Two of these hold up the deck that carries the electrical box of a tracked dredging robot, so we use 240 a year. Each stands on a cross member of 60 mm square tube with 8 mm corner radii. Measured from the top of that tube, the deck's underside is 116 mm up. The deck is a steel plate 150 mm wide and 6 mm thick. Motors on both sides leave about 195 mm between them for the front leg.

The box weighs about 40 kg, with its centre some 250 mm above the cross members. Allow for a 3 g sideways jolt when the machine is set down, shared by both legs. The place is under water at work and hosed down afterwards.

A jolt of 3 g on 40 kg is 1.18 kN, or 590 N a leg. At 250 mm that bends each leg's foot with 147 N m. Square tube of 60 × 60 × 3 mm has a section modulus of about 12,000 mm³, so the stress is near 12 MPa. The size follows the cross member rather than strength.

S235 tube needs only two square saw cuts, 116 mm apart, and can be welded to both neighbours. A folded bracket would need cutting and bending for the same job.

Two of the leg's walls land on the flat of the cross member. The other two come over its rounded edges, where the gap opens toward the outside, so those seams must be filled. That is the price of using equal widths. The leg has no holes to drain it, so both ends must be welded right round without a break, or water gets in and rusts it from inside.

The part in CadQuery (millimetres):

```python
"""Deck leg. z is measured from the floor under the tracks: the cross member's top is at 170, the deck's underside at 286."""

import cadquery as cq

BEAM = 60
BEAM_Z = 140
BEAM_TOP = BEAM_Z + BEAM / 2
DECK_Z = 286
LEG_WALL = 3

w = BEAM
h = BEAM
wall = LEG_WALL
low = BEAM_TOP
high = DECK_Z

bore = (
    cq.Workplane("XY", origin=(0, 0, low))
    .rect(w - 2 * wall, h - 2 * wall)
    .extrude(high - low)
    .edges("|Z")
    .fillet(wall)
)

tube = (
    cq.Workplane("XY", origin=(0, 0, low))
    .rect(w, h)
    .extrude(high - low)
    .edges("|Z")
    .fillet(2 * wall)
    .cut(bore)
)

result = tube
```
